- This plate closes a quadcopter's body from above and, with a 2 mm plate 25 mm below, holds the roots of four arms.
- Datum: the plate's centre. The arms lie on the diagonals.
- Each arm is gripped by two clamps, 76 and 90.5 mm out and 31 mm wide, with M3 bolts 12 mm either side of the arm's line.
- Beyond 99 mm a locking sleeve, 30 mm across, slides on each arm. Its inner end is drawn in to 103 mm to let the arm fold, and the plates must stop it at 99 mm.
- The user straps electronics on top, from any side, with straps up to 50 mm wide, and ties leads down near the edges.
- Load: up to 8.9 N m from one arm, which bends its root up or down.
- It comes off whenever the electronics below are changed.
- Flown outdoors, so every gram counts. 500 are needed a year.

The two plates share an arm's moment as push and pull. Its 8.9 N m, over 26.75 mm between the sheets' middles, is 333 N in this one. A 15 x 6 mm slot between the clamps leaves at least 16 mm of width. In 1.5 mm sheet this gives at most 333 / 24 = 14 MPa in the plane, so carbon/epoxy of 1.5 mm is ample and saves mass.

It is routed in one setting. Tabs 31 mm wide match the clamps and end at 99 mm, where they stop the sleeves, 4 mm past the place that lets an arm fold. Bolt holes are 3.2 mm.

All four sides have a 52 x 9.5 mm window with a 52 x 2.6 mm slot outside it, so a strap can run either way. Slots of 9 x 1.7 mm take cable ties. Four petal-shaped openings surround the centre, and four 2.2 mm holes lie on a 97.5 mm square.

CAD program (build123d, mm):

```python
"""Top plate."""

import math
from build123d import *

SHEET = 1.5
M2_HOLE = 2.2
M3_HOLE = 3.2
PLATE = 143
TAB_R, TAB_W, TAB_CORNER, TAB_BLEND = 99, 31, 2.5, 16
CLAMP_RS, BOLT_Y = (76, 90.5), 12
TAB_SLOT = (15, 6)
WINDOW_AT, WINDOW, WINDOW_CORNER = 48, (52, 9.5), 1
STRAP_SLOT_AT, STRAP_SLOT = 61, (52, 2.6)
TIE_SLOT_AT, TIE_SLOT_PITCH, TIE_SLOT = 69, 52, (9, 1.7)
PETAL_TIP, PETAL_END, PETAL_W, PETAL_CORNER = 2, 16.5, 8.6, 0.9
CORNER_HOLE_PITCH = 97.5


def corners(x, y):
    return [(i * x / 2, j * y / 2) for i, j in ((1, 1), (-1, 1), (-1, -1), (1, -1))]


def centre_plate_sketch():
    """What both centre plates share: the outline, clamp holes, tab slots and cable tie slots."""
    with BuildSketch() as sketch:
        Rectangle(PLATE, PLATE)
        Rectangle(2 * TAB_R, 2 * TAB_R, rotation=45, mode=Mode.INTERSECT)
        for angle in (45, -45):
            Rectangle(2 * TAB_R, TAB_W, rotation=angle)
        fillet(sketch.vertices().filter_by(lambda v: math.hypot(v.X, v.Y) < TAB_R), TAB_BLEND)
        fillet(sketch.vertices().filter_by(lambda v: math.hypot(v.X, v.Y) > TAB_R), TAB_CORNER)
        with PolarLocations(0, 4, start_angle=45):
            with Locations(*[(r, side * BOLT_Y) for r in CLAMP_RS for side in (1, -1)]):
                Circle(M3_HOLE / 2, mode=Mode.SUBTRACT)
        with PolarLocations(sum(CLAMP_RS) / 2, 4, start_angle=45):
            SlotOverall(*TAB_SLOT, rotation=90, mode=Mode.SUBTRACT)
        with PolarLocations(TIE_SLOT_AT, 4), GridLocations(0, TIE_SLOT_PITCH, 1, 2):
            SlotOverall(*TIE_SLOT, rotation=90, mode=Mode.SUBTRACT)
    return sketch.sketch


def window_sketch(count):
    """Strap windows, each with a narrow slot outside it."""
    with BuildSketch() as sketch:
        with PolarLocations(WINDOW_AT, count, start_angle=90):
            RectangleRounded(*WINDOW, WINDOW_CORNER, rotation=90)
        with PolarLocations(STRAP_SLOT_AT, count, start_angle=90):
            RectangleRounded(*STRAP_SLOT, WINDOW_CORNER, rotation=90)
    return sketch.sketch


with BuildPart() as plate:
    extrude(centre_plate_sketch(), SHEET)
    extrude(window_sketch(4), SHEET, mode=Mode.SUBTRACT)
    with BuildSketch() as petals:
        with PolarLocations(0, 4):
            Polygon((PETAL_TIP, 0), (PETAL_END, -PETAL_W / 2), (PETAL_END, PETAL_W / 2), align=None)
        fillet(petals.vertices(), PETAL_CORNER)
    extrude(amount=SHEET, mode=Mode.SUBTRACT)
    with Locations(*corners(CORNER_HOLE_PITCH, CORNER_HOLE_PITCH)):
        Hole(M2_HOLE / 2)

result = plate.part
```
